Design the member that joins the two rack uprights and carries the folding bench in its middle. Its ends meet two flat flanges whose inner faces are 742 mm apart, centred on the line between the uprights. The uprights lean back 8° and the member leans with them: places are measured along and square to the uprights, but the loads act plumb.

The bench's fold bolt lies 103 mm in front of that line and 40 mm above the member's centre height. When the bench is stored, its backrest, 260 mm wide, hangs head down behind the bolt, filling the space from 73 to 142 mm behind it and reaching 290 mm below it, measured square to and along the backrest, which hangs 5° nearer plumb than the uprights. Keep clear of it. The beam's tail comes to rest against the member's rear face, which must stand 21 mm in front of the bolt.

Load: 1.64 kN down at the fold bolt, or 1.2 kN down 270 mm behind it. The bender's smallest centre-line radius is three tube depths, and it leaves square ends. 10,000 a year.

A straight member would pass through the stored backrest, so this one bows forward round it. I use 35 mm square S355 tube with 2 mm walls. Two 45° bends set its middle 141.5 mm in front of the uprights' line, which puts its rear face at the 21 mm asked for. The middle stays straight for 372 mm, which leaves a flat seat for the bench's hinge.

The bends have a 105 mm radius, three depths of the tube. The bender's square ends cannot meet the flanges at 45°, so each leg is cut 20 mm over length and milled off flat, to 742 mm overall.

Taken as simply supported, 1.64 kN over 742 mm gives 305 N m. The load comes 8° off the tube's faces, which lowers its section modulus from 2,635 to 2,380 mm³: 128 MPa, 36% of yield. The rear load bends it less but adds about 188 N m of twist in each half: 120 MPa combined. The tube is powder coated after welding.

CAD program (CadQuery, mm):

```python
"""Crossmember."""

from math import cos, radians, sin, tan
import cadquery as cq

BIG = 50
SMALL = 35
STRONG, CORNER = 2, 3  # wall and corner radius of the tube
PLATE = 4
BOW_R = 3 * SMALL
SPAN = 800
CROSS_BOW = 141.5
CROSS_ANGLE = 45


def tangent(angle, radius):
    """What a bend takes from each straight beside it."""
    return radius * tan(radians(abs(angle) / 2))


CROSS_HALF = SPAN / 2 - BIG / 2 - PLATE
CROSS_TRIM = 20
CROSS_MIDDLE = 2 * (CROSS_HALF - CROSS_BOW / tan(radians(CROSS_ANGLE)) - tangent(CROSS_ANGLE, BOW_R))

along, up = cos(radians(CROSS_ANGLE)), sin(radians(CROSS_ANGLE))
end_x, end_y = CROSS_HALF + CROSS_TRIM * along, -CROSS_TRIM * up
bend_x = CROSS_MIDDLE / 2 + BOW_R * up
bend_y = CROSS_BOW - BOW_R * (1 - along)

# the centre line in the xy plane
route = (
    cq.Workplane("XY")
    .moveTo(-end_x, end_y)
    .lineTo(-bend_x, bend_y)
    .tangentArcPoint((-CROSS_MIDDLE / 2, CROSS_BOW), relative=False)
    .lineTo(CROSS_MIDDLE / 2, CROSS_BOW)
    .tangentArcPoint((bend_x, bend_y), relative=False)
    .lineTo(end_x, end_y)
    .wire()
    .val()
)


def bent(size, corner):
    """Square bar with rounded corners, bent along the route."""
    start = cq.Plane(origin=(-end_x, end_y, 0), xDir=(-up, along, 0), normal=(along, up, 0))
    core = size - 2 * corner
    return cq.Workplane(start).rect(core, core).offset2D(corner).sweep(route)


cross = (
    bent(SMALL, CORNER)
    .cut(bent(SMALL - 2 * STRONG, CORNER - STRONG))
    .intersect(cq.Workplane("XY").box(2 * CROSS_HALF, SPAN, BIG))
)

result = cross
```
